- Four of these carry the shelf rails in a desiccator cabinet, two on each side, 250 mm apart. Datums: inner face D of the aluminium side members, and the cabinet's mid-height M.
- Side members: one above and one below, 480 mm apart, with 2.3 mm pilot holes, for 2.9 mm tapping screws, 244.5 mm above and below M.
- Behind: the members' channel lips lie 11 mm outside D and reach 10 mm into the opening. An acrylic pane lies 14 mm outside D.
- Rails: their backs lie 2 mm inside D. Each has a lug 9.6 mm wide, 3.7 mm high and 9 mm long for each upright. A snap hook passes 9.1 mm beside the lug's centre and catches 5 mm outside D.
- Levels: from 215 mm below M to 220 mm above, in steps of 20 mm or less.
- Load: up to 57 N down on one lug, 172 N in all.
- -20 to +70 °C; dry air.
- 12,000 a year. Presses take 600 mm.

With 26 slots in each piece, moulding beats cutting them one by one. Glass-filled polyamide gives the stiffness, and left-right symmetry lets one mould serve all four places.

Slots of 10 x 4 mm at 17.4 mm pitch fit the lugs closely. The bar is 18 mm wide and 7 mm thick, so the rails' hooks find its edge and back. Pockets from behind leave a 2 mm front and 2.7 mm sides.

The bar hangs from a round hole in its upper tab, so the load pulls it straight instead of buckling it. The thinnest place is that tab: 172 N / ((18 - 3.4) x 2) mm² = about 6 MPa. The lower hole is a slot that lets its screw shift 1.5 mm either way, so polyamide and aluminium can grow differently.

Rails load the bar off-centre and bow it outwards. Three pegs behind it, 0.3 mm short of the lips and the pane, limit that.

The model, in CadQuery:

```python
"""Upright. A slotted bar with x up from M and its face on z = 0, 2 mm inside D, cored from behind. It hangs on its upper tab, so that the load pulls it straight."""

import math

import cadquery as cq

WIDTH = 304
HEIGHT = 520
DRAFT = 0.5
TUBE = 20
WALL, CHANNEL = 1.5, 6
GLAZING = CHANNEL + 2 * WALL
SPAN_X = WIDTH - 2 * TUBE
SPAN_Z = HEIGHT - 2 * TUBE
PANE = 3
CLEARANCE_3 = 3.4
UPRIGHT_W = 18
UPRIGHT_T = 7
UPRIGHT_R = 1
WEB, UPRIGHT_WALL, SLOT_WALL, UPRIGHT_ROOM = 2, 2.7, 1.6, 1.5  # the uprights' walls, and room to grow at each end
UPRIGHT_L = SPAN_Z - 2 * UPRIGHT_ROOM
TAB_L, TAB_SCREW = 10, 4.5  # how far the end tabs and their screws reach over the side members
SLOTS, SLOT_PITCH, SLOT_W, SLOT_H, SLOT_RISE = 26, 17.4, 10, 4, 2.5
SLOT_AT = [SLOT_RISE + ((SLOTS - 1) / 2 - n) * SLOT_PITCH for n in range(SLOTS)]  # from the top down, above the cabinet's middle
SEAM_SLOT, SEAM_W, SEAM_DEPTH = 21, 0.8, 0.3
PEG, PEG_END, PEG_PLAY = 4, 5, 0.3
SIDE = WIDTH / 2
UPRIGHT_X = SPAN_X / 2 - WEB
TAB_Z = SPAN_Z / 2 + TAB_SCREW

pane_z = SIDE - UPRIGHT_X - (GLAZING + PANE) / 2
lip_z = SIDE - UPRIGHT_X - GLAZING
slot_points = [(x, 0) for x in SLOT_AT]

upright = (
    cq.Workplane("XY")
    .box(SPAN_Z + 2 * TAB_L, UPRIGHT_W, WEB, centered=(True, True, False))
    .edges("|Z")
    .fillet(WEB)
    .faces("<Z")
    .edges()
    .fillet(UPRIGHT_R)
)
body = (
    cq.Workplane("XY", origin=(0, 0, WEB))
    .rect(UPRIGHT_L, UPRIGHT_W)
    .extrude(UPRIGHT_T - WEB, taper=DRAFT)
)
upright = upright.union(body)

pocket_profile = (
    cq.Sketch()
    .rect(UPRIGHT_L - 2 * SLOT_WALL, UPRIGHT_W - 2 * UPRIGHT_WALL)
    .push(slot_points)
    .rect(SLOT_H + 2 * SLOT_WALL, UPRIGHT_W, mode="s")
    .reset()
    .vertices()
    .fillet(1)
)
pockets = (
    cq.Workplane("XY", origin=(0, 0, UPRIGHT_T))
    .placeSketch(pocket_profile)
    .extrude(WEB - UPRIGHT_T, taper=2 * DRAFT)
)
upright = upright.cut(pockets)

# the slots widen from the face to the back
flare = 2 * UPRIGHT_T * math.tan(math.radians(DRAFT))
slots = (
    cq.Workplane("XY", origin=(0, 0, UPRIGHT_T))
    .pushPoints(slot_points)
    .rect(SLOT_H + flare, SLOT_W + flare)
    .extrude(-UPRIGHT_T, taper=DRAFT)
)
upright = upright.cut(slots)

screw_hole = cq.Workplane("XY", origin=(TAB_Z, 0, 0)).circle(CLEARANCE_3 / 2).extrude(WEB)
screw_slot = (
    cq.Workplane("XY", origin=(-TAB_Z, 0, 0))
    .slot2D(2 * UPRIGHT_ROOM + CLEARANCE_3, CLEARANCE_3)
    .extrude(WEB)
)
upright = upright.cut(screw_hole).cut(screw_slot)

seam = (
    cq.Workplane("XY")
    .box(SEAM_W, UPRIGHT_W, UPRIGHT_T, centered=(True, True, False))
    .cut(
        cq.Workplane("XY", origin=(0, 0, SEAM_DEPTH))
        .box(2 * SEAM_W, UPRIGHT_W - 2 * SEAM_DEPTH, UPRIGHT_T, centered=(True, True, False))
    )
    .translate((SLOT_AT[SEAM_SLOT - 1], 0, 0))
)
upright = upright.cut(seam)

for x, top in ((SLOT_RISE, pane_z), (PEG_END - UPRIGHT_L / 2, lip_z), (UPRIGHT_L / 2 - PEG_END, lip_z)):
    peg = cq.Solid.makeCone(PEG / 2, PEG / 2 - 0.2, top - PEG_PLAY - WEB, pnt=cq.Vector(x, 0, WEB))
    upright = upright.union(cq.Workplane(obj=peg))

result = upright
```
